Roof for the steel case of a robot controller, which stands in a welding shop and must keep out dust and splashes.

Datum: the middle of the case, and the plane of its front opening.
- Fits between side walls whose inner faces are 198.5 left and right, and in front of a back wall at 214.5. All three are 1.5 mm steel; the joints must be tight, and flush with their tops.
- The side walls have inward returns, 18 wide, at the front. The door's rubber seal, 12 wide, presses on these and needs the same kind of face along the top, starting 4 below the case's upper edge.
- Each rear corner has a recess 22 wide, from 119 back, for a grip and aerial.
- A carry handle is bolted on at 100 left and right, at 109, with M6 screws from inside. The case weighs about 11 kg.
- 200 a year.

The seal needs a continuous frame round the doorway, so the roof's front edge is folded down by 18, as deep as the side returns are wide. The seal's track runs from 4 to 16 below the top and lies fully on it. The fold is 364 wide and butts against the side returns. Slits of 0.8 free its ends for bending, and the corner weld fills them.

The rest is flat. The sheet fills the space between the walls, so the welds run along the outer corners where a torch reaches easily. Two notches, 22 from the outer wall faces, clear the corner recesses. Two holes of 6.6 take the handle's screws.

DC01 of 1.52 folds cleanly, welds by TIG and takes powder paint. Laser cutting and a single fold suit the number, since any change to the holes costs nothing in tools.

The model, in CadQuery:

```python
"""Cabinet roof. x = 0 is the middle of the case, the plane of its front opening is y = -81, and y runs toward the back; the sheet's underside is z = 0."""

import math
import cadquery as cq

SHEET = 1.52
EDGE_BREAK = 0.3  # on the cut edges of large pieces that a hand meets; small ones are tumbled
CAB_W = 400
CAB_YS = (-100, 135)
DOOR_D = 18
DOOR_GAP = 1
CAB_FRONT, CAB_RETURN = CAB_YS[0] + DOOR_D + DOOR_GAP, 18
GRIP, GRIP_Y = 22, 38
HANDLE_Y = 28
HANDLE_HOLES = 200
RELIEF = 0.8
CLEAR = {2: 2.2, 2.5: 2.7, 3: 3.4, 4: 4.5, 5: 5.5, 6: 6.6, 8: 9}


def cabinet_lid():
    """The roof, with a return that butts against those of the sides: together they frame the doorway for its seal."""
    x, front, back = CAB_W / 2 - SHEET, CAB_FRONT + SHEET, CAB_YS[1] - SHEET
    half, fold = CAB_W / 2 - CAB_RETURN, front + SHEET
    sheet = (
        cq.Workplane("XY", origin=(0, front, 0))
        .box(2 * x, back - front, SHEET, centered=(True, False, False))
        .edges("|Z")
        .fillet(2)
    )
    # the corner seam fills the relief
    relief = cq.Workplane("XY", origin=(0, front, 0)).box(
        2 * (half + RELIEF), fold - front, SHEET, centered=(True, False, False)
    )

    # the inner radius of the bend is SHEET
    end = SHEET - CAB_RETURN
    diagonal = SHEET * math.sqrt(0.5)
    flange = (
        cq.Workplane("YZ", origin=(-half, 0, 0))
        .moveTo(fold, SHEET)
        .threePointArc((fold - 2 * diagonal, -SHEET + 2 * diagonal), (CAB_FRONT, -SHEET))
        .lineTo(CAB_FRONT, end)
        .lineTo(front, end)
        .lineTo(front, -SHEET)
        .threePointArc((fold - diagonal, -SHEET + diagonal), (fold, 0))
        .close()
        .extrude(2 * half)
    )
    return sheet.cut(relief).union(flange)


roof = cabinet_lid()
for side in (-1, 1):
    grip = cq.Workplane("XY", origin=(side * (CAB_W - GRIP) / 2, GRIP_Y, 0)).box(
        GRIP, CAB_YS[1] - GRIP_Y, SHEET, centered=(True, False, False)
    )
    roof = roof.cut(grip)

handle_holes = (
    cq.Workplane("XY")
    .pushPoints([(side * HANDLE_HOLES / 2, HANDLE_Y) for side in (-1, 1)])
    .circle(CLEAR[6] / 2)
    .extrude(SHEET)
)
roof = roof.cut(handle_holes)

# Breaks the edges between the sheet's two sides and its cut faces, except in relief slits
bend_lines = cq.selectors.BoxSelector(
    (-1, CAB_FRONT - 1, -2 * SHEET), (1, CAB_FRONT + 2 * SHEET + 1, 2 * SHEET)
)
roof = (
    roof.edges(-bend_lines)
    .filter(lambda edge: edge.Length() > 1.01 * SHEET)
    .sort(lambda edge: -edge.Length())
    .chamfer(EDGE_BREAK)
)

result = roof
```
